When a quadcopter's arms are folded for carrying, this part holds two of them side by side. It sits between two plates 21 mm apart, on one M2.5 screw at its centre, with a 2.1 mm hole in the lower 2 mm plate 8 mm to one side to stop it turning. The arms are 16 mm tubes that swing in level from either side; at rest their axes lie 24.1 mm left and right of the screw, each splayed by 1°. A hand pulls at the motor, 267.5 mm from the arm's pivot, while the clip is 65 mm from it. Release should take 5 to 15 N at the motor, which is 21 to 62 N here. It is used outdoors from −10 to 40 °C, and 6,000 are made a year.

The part needs a spring that snaps over a tube at every folding, so I mould it in glass-filled nylon, with both catches in one piece.

Each side is a C open outward. The upper jaw is solid. The lower jaw is a tapered spring, 3 mm thick at its root, with a barb 26° past the bottom of the tube. The barb is moulded 0.25 mm into the tube's space, so it presses the tube home, and it bends about 1 mm to let the tube pass. The release force depends on friction and has to be tested.

The clip is 12 mm wide along the tubes. It is parted at mid-width, and its 1° draft opens the seats toward both ends, which is the room the splayed tubes need. Hollows beside the screw even out the walls. A side pin forms the screw hole, and a 2 mm peg enters the plate.

The model, in FreeCAD:

```python
"""Park clip. Holds two folded arms side by side; its draft leaves room for their splay.
The tubes lie along Z, and Y is up; the origin is on the screw's axis, midway between the plates."""

import math
import FreeCAD as App
import Part
from FreeCAD import Vector

M25_CLEAR = 2.7
TUBE_D = 16
PLATE_T = 2
HUB_GAP = 21
PARK_SPLAY = 1
PIVOT = 23
JAW_ROOT, JAW_T, JAW_BELLY, JAW_SLOT, JAW_LIP, JAW_PLAY = 12, 3, 1.7, 2, 6.2, 0.06  # the lower jaw tapers from its root to under the tube
BARB_ANGLE, BARB_PRELOAD = 26, 0.25  # past the bottom of the tube, and so far into it
PARK_X = 88
PARK_W = 12
PARK_PEG = 8
PEG_D = 2
PARK_Y = PIVOT + (PARK_X - PIVOT) * math.tan(math.radians(PARK_SPLAY))
DRAFT = PARK_W / 2 * math.tan(math.radians(PARK_SPLAY))  # what each wall gives way from the middle to a side


def line(a, b):
    return Part.LineSegment(a, b).toShape()


def outline(points, radius=0, grow=0):
    """A wire through the points, with its corners rounded and its sides moved outwards."""
    if sum(a[0] * b[1] - b[0] * a[1] for a, b in zip(points, [*points[1:], points[0]])) < 0:
        points = points[::-1]
    points = [Vector(x, y, 0) for x, y in points]
    corners = []
    for i, p in enumerate(points):
        u = (p - points[i - 1]).normalize()
        v = (points[(i + 1) % len(points)] - p).normalize()
        corner = p + Vector(u.y + v.y, -u.x - v.x, 0) * (grow / (1 + u.dot(v)))
        if not radius:
            corners.append((corner, None, corner))
            continue
        r = radius + grow if u.cross(v).z > 0 else radius - grow
        half = u.getAngle(v) / 2
        setback = r * math.tan(half)
        middle = corner + (v - u).normalize() * (r / math.cos(half) - r)
        corners.append((corner - u * setback, middle, corner + v * setback))
    edges = []
    for i, (start, middle, end) in enumerate(corners):
        if middle is not None:
            edges.append(Part.Arc(start, middle, end).toShape())
        edges.append(line(end, corners[(i + 1) % len(corners)][0]))
    return Part.Wire(edges)


def drafted(profile, grow):
    """Half the clip's width of a profile, which grows towards the side."""
    side = profile(grow).translated(Vector(0, 0, PARK_W / 2))
    return Part.makeLoft([profile(0), side], True, True)


def jaw_cuts():
    """The inside of a C round a tube at the origin, open to -X. The upper jaw is solid and takes the barb's push. The lower one is a tapered spring, drawn free:
    its barb presses the tube into the C, and bends down 1 mm to let it pass."""
    r = TUBE_D / 2 + JAW_PLAY
    barb = App.Rotation(Vector(0, 0, 1), -BARB_ANGLE).multVec(Vector(0, BARB_PRELOAD - TUBE_D / 2, 0))
    on_seat = lambda y: Vector(math.sqrt(r * r - y * y), y, 0)
    under = -r - JAW_BELLY
    floor, roof, slot_end = under + JAW_T, under + JAW_T + JAW_SLOT, JAW_ROOT - JAW_SLOT / 2

    def seat(grow):
        R = r + grow
        a, b = Vector(0, R, 0), Vector(1 - JAW_LIP, R, 0)
        c = Vector(1 - JAW_LIP, 0, 0)
        d = Vector(R * math.sqrt(0.5), -R * math.sqrt(0.5), 0)
        return Part.Wire([line(a, b), line(b, c), line(c, d), Part.Arc(d, Vector(R, 0, 0), a).toShape()])

    slot_start = 2  # inside the seat
    slope = 0.6 / (slot_end - on_seat(floor - 0.6).x)

    def slot(grow):
        a = Vector(slot_start, floor - slope * (slot_end - slot_start) - grow, 0)
        b = Vector(slot_end, floor - grow, 0)
        c = Vector(slot_end, roof + grow, 0)
        d = Vector(slot_start, roof + grow, 0)
        end = Part.Arc(b, Vector(JAW_ROOT + grow, floor + JAW_SLOT / 2, 0), c).toShape()
        return Part.Wire([line(a, b), end, line(c, d), line(d, a)])

    # the lower jaw's seat, from the barb to the slot
    low = Part.Circle(barb, Vector(0, -r, 0), on_seat(floor - 0.6))
    low_seat = Part.makeCone(low.Radius, low.Radius + DRAFT, PARK_W / 2, Vector(low.Center.x, low.Center.y, 0))

    # the mouth's two slopes run on past the lips and into the seat
    out_x, in_x = -2 * JAW_LIP - barb.x, 2 * barb.x + JAW_LIP
    mouth = [(out_x, r + 1.4), (in_x, r - 0.7), (in_x, 2 * barb.y + r), (out_x, -2 * r - barb.y)]
    return [drafted(seat, DRAFT), drafted(slot, DRAFT), low_seat,
            drafted(lambda grow: outline(mouth, 0, grow), DRAFT)]


def jaw_core():
    """The hollow behind the C, which evens its walls."""
    top = HUB_GAP / 2
    points = [(5.8, top - 1.8), (JAW_ROOT + 0.6, top - 1.8), (JAW_ROOT + 0.6, -2.2), (10, -2.2), (10, 2.4)]
    return drafted(lambda grow: outline(points, 0.6, grow), DRAFT)


top, web = HUB_GAP / 2, PARK_Y - JAW_ROOT - 3
seat_r = TUBE_D / 2 + JAW_PLAY
under = -seat_r - JAW_BELLY

# the outside, over both jaws
left = [(-JAW_LIP, top), (-JAW_LIP, -seat_r - 0.8), (0, under), (JAW_ROOT, under), (JAW_ROOT + 0.7, -top)]
left = [(x - PARK_Y, y) for x, y in left]
outside = left + [(-x, y) for x, y in reversed(left)]
half = drafted(lambda grow: outline(outside, 0, grow), -DRAFT)

# the windows beside the screw, then the jaws and their cores
points = [(-web, 2 - top), (-3, 2 - top), (-3, top - 2), (-web, top - 2)]
window = drafted(lambda grow: outline(points, 1, grow), DRAFT)
cuts = [window, window.mirror(Vector(0, 0, 0), Vector(1, 0, 0))]
for c in [*jaw_cuts(), jaw_core()]:
    cuts.append(c.translated(Vector(-PARK_Y, 0, 0)))
    cuts.append(c.mirror(Vector(0, 0, 0), Vector(1, 0, 0)).translated(Vector(PARK_Y, 0, 0)))
half = half.cut(cuts)

clip = half.fuse(half.mirror(Vector(0, 0, 0), Vector(0, 0, 1)))
peg = Part.makeCylinder(PEG_D / 2, PLATE_T + 0.3, Vector(PARK_PEG, 0.5 - top, 0), Vector(0, -1, 0))
hole = Part.makeCylinder(M25_CLEAR / 2, HUB_GAP + 2, Vector(0, -top - 1, 0), Vector(0, 1, 0))
clip = clip.fuse(peg).cut(hole).removeSplitter()

result = clip
Part.show(result)
```
